Operators lead a robot by a hand grip beside its tool; this is the grip's outer body. Distances count outward from the tool axis, heights from the grip's middle plane. It closes on a ring 96 mm across, over a 1 mm foam frame. Inside is a metal core 26 mm high and about 53 mm wide, reaching 55 mm out, where a 5 mm thick shelf runs on to 65 mm and carries a circuit board that ends at 78 mm. M2 threads in the core lie in both sides at 46 mm, and on the tool side at 47 mm, 22 mm off centre. The face away from the tool carries a 24.5 by 44.5 mm key foil centred at 66 mm, whose 8 mm tail goes inside at 58 mm. Each side takes a tapered rubber button at 66 mm, 27 mm long and 23 to 11 mm wide, bonded by a 2.2 mm rim. A sleeve lies 27.5 mm behind the middle plane, the tool face 31 mm ahead. Someone leans on the keys with 200 N. Splashes; 1,000 a year.

A hollow, rounded body at 1,000 a year is a moulding job, and PC-ABS is tough enough for knocks. The shape is a wedge that ends 86 mm out. It narrows from 58 to 56 mm in width and from 37 to 15 mm in height, so the core draws out toward the ring, with about 1 degree on the sides. Long edges are rounded by 3 mm for the hand.

Walls are 2 mm. Eight ribs inside end 0.1 to 0.2 mm short of the metal core and bear on it once the shell gives that much, so a hard push on the shell goes into the core and not into four M2 screws. The open end is cut to a radius of 48.7 mm, which squeezes the foam from 1 to 0.7 mm.

Slides form the button pockets, 0.8 mm deep with an opening behind, and a 2 by 10 mm slot for the foil's tail; the foil then covers the slot. The keys' face spans free beyond the core, so 200 N there has to be tested.

CAD program (FreeCAD, mm):

```python
"""Handle shell. Z is the tool axis and points to the tool; X points outward along the grip.
The grip's middle plane lies at z = 47, so its underside, toward the tool, has the greater z, and the keys' face the smaller."""

import math
import FreeCAD as App
import Part
from FreeCAD import Vector

J7_SEAM, FLANGE_REACH = 54, 139  # from the axis of the robot's last joint but one: to the seam of its last joint, and to the tool face
BAND_W = 12
RUNNING_GAP = 0.6
FACE = -BAND_W / 2 - RUNNING_GAP  # z of that seam
TOOL_R = 48
FLANGE_Z = FLANGE_REACH - J7_SEAM + FACE
HANDLE_Z = 47
HANDLE_WALL, HANDLE_GAP, HANDLE_ROWS = 2, 0.7, [(36, 58, 37), (50, 57.5, 35), (86, 56, 15)]  # x, width, height
BRACKET_H = 26
HANDLE_RIBS = (-25, -18, 18, 25)  # y of the ribs that bear on the metal core, which is BRACKET_H high
TAIL_X, TAIL_SLOT = 58, (2, 10)  # the key foil covers the slot for its tail, which is 8 wide
UNDER_SCREW = (47, 22)  # x and y on the handle's underside
SHELF_X = 65
HANDLE_SCREW_X, BUTTON_X, BUTTON_L, BUTTON_ROOT, BUTTON_TIP, BUTTON_SUNK = 46, 66, 27, 23, 11, 0.8
BUTTON_RIM = 2.2
METRIC = {2: (0.4, 2.4, 3.8, 1.5), 2.5: (0.45, 2.9, 4.5, 2), 3: (0.5, 3.4, 5.5, 2.5), 4: (0.7, 4.5, 7, 3), 5: (0.8, 5.5, 8.5, 4), 6: (1, 6.6, 10, 5), 8: (1.25, 9, 13, 6), 10: (1, 11, 16, 8)}  # M10 has the fine pitch
SUNK_HEAD, SUNK_BELOW = 2.24, 0.2  # ISO 10642
UP, DOWN = Vector(0, 0, 1), Vector(0, 0, -1)


def sunk(at, along, m, length):
    """What the drill and countersink take away."""
    r = METRIC[m][1] / 2
    sink = SUNK_HEAD * m + 2 * SUNK_BELOW
    depth = sink / 2 - r
    head = Part.makeCone(sink / 2 + 0.3, r, depth + 0.3, at - along * 0.3, along)
    return head.fuse(Part.makeCylinder(r, length - depth, at + along * depth, along))


def polygon(points):
    """A closed outline."""
    return Part.makePolygon(points + points[:1])


def handle_side(x):
    """Half the handle's width at x."""
    (x0, w0, _), (x1, w1, _) = HANDLE_ROWS[:2] if x < HANDLE_ROWS[1][0] else HANDLE_ROWS[1:]
    return (w0 + (w1 - w0) * (x - x0) / (x1 - x0)) / 2


def button_plane(side):
    (x0, w0, _), (x1, w1, _) = HANDLE_ROWS[1:]
    x_dir = Vector(x1 - x0, side * (w1 - w0) / 2, 0)
    z_dir = Vector((w0 - w1) / 2, side * (x1 - x0), 0)
    return App.Placement(Vector(BUTTON_X, side * handle_side(BUTTON_X), HANDLE_Z), App.Rotation(x_dir, z_dir.cross(x_dir), z_dir, "ZXY"))


def foil_tail():
    """Where the key foil's tail goes through the shell."""
    (x0, _, h0), (x1, _, h1) = HANDLE_ROWS[1:]
    slope = (h0 - h1) / 2 / (x1 - x0)
    return Vector(TAIL_X, 0, HANDLE_Z - h0 / 2 + slope * (TAIL_X - x0))


def tail_slot():
    """It widens outward, for the slide that shapes it."""
    length, width = TAIL_SLOT
    sections = []
    for z, more in ((HANDLE_WALL + 1, 0), (-40, 1.5)):
        l, w = (length + more) / 2, (width + more) / 2
        sections.append(polygon([foil_tail() + Vector(x, y, z) for x, y in ((-l, -w), (l, -w), (l, w), (-l, w))]))
    return Part.makeLoft(sections, True, True)


def button_outline(play, z):
    l, a, b = BUTTON_L / 2 + play, BUTTON_ROOT / 2 + play, BUTTON_TIP / 2 + play
    r = 3 + play / 2
    corners = [Vector(-l, -a, z), Vector(l, -b, z), Vector(l, b, z), Vector(-l, a, z)]
    arcs = []
    for before, corner, after in zip(corners[-1:] + corners[:-1], corners, corners[1:] + corners[:1]):
        u, v = (before - corner).normalize(), (after - corner).normalize()
        half = u.getAngle(v) / 2
        reach = r / math.tan(half)
        middle = corner + (u + v).normalize() * (r / math.sin(half) - r)
        arcs.append((corner + u * reach, middle, corner + v * reach))
    edges = []
    for (start, middle, end), (following, _, _) in zip(arcs, arcs[1:] + arcs[:1]):
        edges += [Part.Arc(start, middle, end).toShape(), Part.LineSegment(end, following).toShape()]
    return Part.Wire(edges)


def under_screws(z):
    return [Vector(UNDER_SCREW[0], side * UNDER_SCREW[1], z) for side in (-1, 1)]


def handle_body(wall=0):
    """The wedge; with wall, the room inside it."""
    (x0, w0, h0), (x1, w1, h1), (x2, w2, h2) = HANDLE_ROWS
    rows = [(x0 - wall, w0, h0), (x1, w1, h1), (x2 - wall, w2, h2 + wall * (h1 - h2) / (x2 - x1))]
    sections = []
    for x, width, height in rows:
        w, h = width / 2 - wall, height / 2 - wall
        sections.append(polygon([Vector(x, y, HANDLE_Z + z) for y, z in ((-w, -h), (w, -h), (w, h), (-w, h))]))
    body = Part.makeLoft(sections, True, True)
    return body.makeFillet(3 - wall, [edge for edge in body.Edges if edge.CenterOfMass.x > x1 + 1 or edge.BoundBox.XLength > 1])


def handle_shell_holes():
    (x0, _, h0), (x1, _, h1) = HANDLE_ROWS[:2]
    underside = HANDLE_Z + (h0 + (h1 - h0) * (UNDER_SCREW[0] - x0) / (x1 - x0)) / 2
    return [*(sunk(Vector(HANDLE_SCREW_X, side * handle_side(HANDLE_SCREW_X), HANDLE_Z), Vector(0, -side, 0), 2, 3) for side in (-1, 1)), *(sunk(at, DOWN, 2, 3) for at in under_screws(underside))]


def button_hollow(z):
    """The room inside a button's rim, from its seat to z."""
    return Part.makeLoft([button_outline(-inset, level) for level, inset in ((-BUTTON_SUNK, BUTTON_RIM), (z, BUTTON_RIM + 0.2))], True, True)


def button_pocket(side):
    pocket = Part.Face(button_outline(0.2, -BUTTON_SUNK)).extrude(UP * 3).fuse(button_hollow(-HANDLE_WALL - 0.3))
    pocket.Placement = button_plane(side)
    return pocket


def handle_rib(y, side):
    sections = []
    for x, half, face in ((HANDLE_ROWS[0][0] - 3, 0.4, BRACKET_H / 2 + 0.3), (SHELF_X, 0.7, BRACKET_H / 2)):
        sections.append(polygon([Vector(x, y + u * half, HANDLE_Z + side * z) for u, z in ((-1, face), (1, face), (1, BRACKET_H), (-1, BRACKET_H))]))
    return Part.makeLoft(sections, True, True)


def handle_room():
    """The inside of the shell, less its ribs."""
    return handle_body(HANDLE_WALL).cut([handle_rib(y, side) for y in HANDLE_RIBS for side in (-1, 1)])


outside, room = handle_body(), handle_room()
# the cylinder's seam is turned away from the handle
tool = Part.makeCylinder(TOOL_R + HANDLE_GAP, FLANGE_Z).rotated(Vector(0, 0, 0), UP, 180)
shell = outside.cut(room)
shell = shell.cut(tool)
shell = shell.cut([button_pocket(-1), button_pocket(1), tail_slot()])
shell = shell.cut(handle_shell_holes())

result = shell
Part.show(result)
```
